Inside a small servo, a motor with a 17 mm steel can stands directly on a circuit board that has bare copper and tracks beneath it. Something must keep the can off that copper. The motor's two tags, 0.9 mm thick and 2 mm long, point down from the can at x = −2.3, y = ±6 mm from its centre. They go through the 1 mm board and are soldered on the far side. The motor runs at 7.5 V, and its winding may reach 125 °C. Each robot has sixteen such motors, which makes 64 a year.

At 7.5 V almost any unbroken film insulates, so heat and solder length decide. I use PET film, which as insulation bears about 130 °C for years. That is only just above the winding's limit, but the film touches the can, which is cooler than the winding. PET melts near 250 °C and a soldering iron is hotter, so the tags must be soldered quickly.

The thickness is 0.3 mm. The tags are 2 mm long and the board takes 1 mm, so 0.7 mm is left for the solder joint; a 1 mm sheet would leave none.

The disc is 17 mm across, the same as the can, so it covers the whole footprint and doesn't stick out towards neighbouring parts. Two 1.1 mm holes drop over the 0.9 mm tags, which hold the disc in place until the motor is soldered. No glue or screw is needed. A laser cuts it from flat film straight from the drawing, without a punch.

CAD program (CadQuery, mm):

```python
"""Motor insulator. Keeps the motor's can off the controller board's copper."""

import cadquery as cq

MOTOR_D = 17
MOTOR_TAGS = [(-2.3, 6), (-2.3, -6)]
INSULATOR_T = 0.3
MOTOR_HOLE = 1.1

result = (
    cq.Workplane("XY")
    .circle(MOTOR_D / 2)
    .pushPoints(MOTOR_TAGS)
    .circle(MOTOR_HOLE / 2)
    .extrude(INSULATOR_T)
)
```
